Between a drone's wing and its rear equipment bay, two frames must be held square and at the right distance. Their facing sides are at y = 918 and 1,118, aft from the boom's nose. Both have slots for tabs at x = ±33, at least 12.4 mm wide and 3.4 high, centred 3.5 mm below the boom's axis. Tabs may enter each by 3 mm.

Along both sides of the boom runs an aluminium bar, 8 mm high and 1.5 thick, centred on the height of the boom's axis, its inner face at x = ±60.2. In flight it may be pressed lengthwise with 1.4 kN. The skin stops it bowing outward; nothing yet stops it bowing inward.

Two wing-bolt nuts, 10 mm across, stand upright at x = ±51, y = 915, and bulge past the front frame. Cables pass above the middle without resting on it. Damp air; 120 a year.

The bars make this more than a spacer. Over 200 mm, with both ends held, a bar 1.5 mm thick would bow at about 4π² × 69,000 × 2.25 / 200² = 150 N, far below 1.4 kN. So the deck's long edges run right along the bars and are glued to them, over the upper 2 mm of their 3 mm.

It is 3 mm birch plywood, laser-cut, since tabs and edges then come out true to each other and square the frames as they go together. Varnish seals the rest.

The middle carries nothing, so I cut it out. Rails 8 mm wide remain along the bars and strips of 6 mm at the frames, joined by 16 mm corner radii that keep the rectangle stiff.

Four tabs, 12 mm wide, reach 2.8 mm into the frames, just short of their limit. At the front edge two shallow scallops, 2.2 mm deep, clear the nuts by 0.2 mm. They lie where the corner radii widen the strip, so at least 7.9 mm of wood is left between scallop and window.

The model, in CadQuery:

```python
"""Rear deck. x and y are the boom's; z = 0 is the deck's underside, 5 mm below the boom's axis."""

import cadquery as cq

HALF_WIDTH, HALF_HEIGHT, FULLNESS = 63, 76, 2.5  # the section is a full oval
SKIN = 1.0
GLUE = 0.1
LINING = SKIN + GLUE  # from the outside to an open lining, which gives to the skin
BED = 0.15  # a side: the glue line in a printed or laser-cut hole
REAR_MOTOR = 1470
POCKET = 915
WING_BOLT_X = 51
WING_NUT_D = 10
THIN_PLY, SADDLE_PLY = 3, 6
MOTOR_BAY, TRAY_LENGTH = 104, 294
DECK = 3
DECK_RAIL, DECK_END = 8, 6
PLATE_TAB = (33, 12)
TAB_PLAY = 0.4
TRAY_OFFSET = MOTOR_BAY / 2 + THIN_PLY + TRAY_LENGTH / 2  # from a motor to the middle of its tray
SIDE_LONGERON = (8, 1.5)

WING_BOLTS = [(s * WING_BOLT_X, POCKET) for s in (1, -1)]

# How far from the boom's axis a side longeron's outer face lies
longeron_face = (HALF_WIDTH - LINING - BED) * (
    1 - (SIDE_LONGERON[0] / 2 / (HALF_HEIGHT - LINING)) ** FULLNESS
) ** (1 / FULLNESS)
DECK_WIDTH = 2 * (longeron_face - SIDE_LONGERON[1] - GLUE)

start = POCKET + SADDLE_PLY / 2
end = REAR_MOTOR - TRAY_OFFSET - TRAY_LENGTH / 2 - THIN_PLY
middle, length = (start + end) / 2, end - start

opening = (
    cq.Workplane("XY", origin=(0, middle, 0))
    .rect(DECK_WIDTH - 2 * DECK_RAIL, length - 2 * DECK_END)
    .extrude(DECK)
    .edges("|Z")
    .fillet(16)
)

result = (
    cq.Workplane("XY")
    .moveTo(0, middle)
    .rect(DECK_WIDTH, length)
    .extrude(DECK)
    .cut(opening)
    .pushPoints([(s * PLATE_TAB[0], y) for s in (1, -1) for y in (start, end)])
    .rect(PLATE_TAB[1], SADDLE_PLY - TAB_PLAY)
    .extrude(DECK)
    .pushPoints(WING_BOLTS)
    .circle((WING_NUT_D + TAB_PLAY) / 2)
    .cutBlind(DECK)
)
```
